A drive sprocket's hub slides on a keyed shaft and must be held against the shaft's shoulder. This part passes the force of one central M10 hexagon screw, 16 across flats, into the hub.

The hub's seat is a flat ring round its 25 mm bore, at the bottom of a recess 38 wide and 18 deep. The shaft ends 1 mm below that seat, and has 22 mm of thread. The screw is 25 long.

Allow for 5 kN of clamping force; skid turns pull the sprocket outward with up to 1 kN. The recess fills with water and sludge. We need 40 a year.

The washer bridges the hole in the middle of the seat, so bending sets its thickness. The screw's head presses at a mean radius of about 6.75 mm and the hub answers at 14.75. Across a diameter that makes 5000 / 3.14 x 8 = 12.7 Nm on two sections of 11.5 x 5 mm, or 133 MPa. Stainless 304 yields at about 210. At 3 mm it would see 369 MPa and dish. The screw must be drawn up to 10 Nm and no more: 0.2 x 5000 N x 0.010 m. The 30 Nm or more that is usual for an M10 would clamp with some 15 kN, put 400 MPa on the 5 mm washer and dish it too.

An outside diameter of 34 mm covers 4.5 mm of the seat's width and drops into the recess with 2 mm to spare. The hole is 11 mm, a normal clearance for M10.

It is a slice of bright bar, faced, chamfered 0.5 mm on the outside and drilled on the lathe. At 40 a year a stamping tool would never pay. With 5 mm of washer and the 1 mm gap, 19 mm of the screw stays in the shaft.

The part in CadQuery (millimetres):

```python
"""End washer."""

import cadquery as cq

END_WASHER = (34, 5)
CLEAR = {3: 3.4, 4: 4.5, 5: 5.5, 6: 6.6, 8: 9, 10: 11}

d, t = END_WASHER
result = (
    cq.Workplane("XY")
    .circle(d / 2)
    .extrude(t)
    .edges("%CIRCLE")
    .chamfer(0.5)
    .faces(">Z")
    .workplane(origin=(0, 0, t))
    .hole(CLEAR[10])
)
```
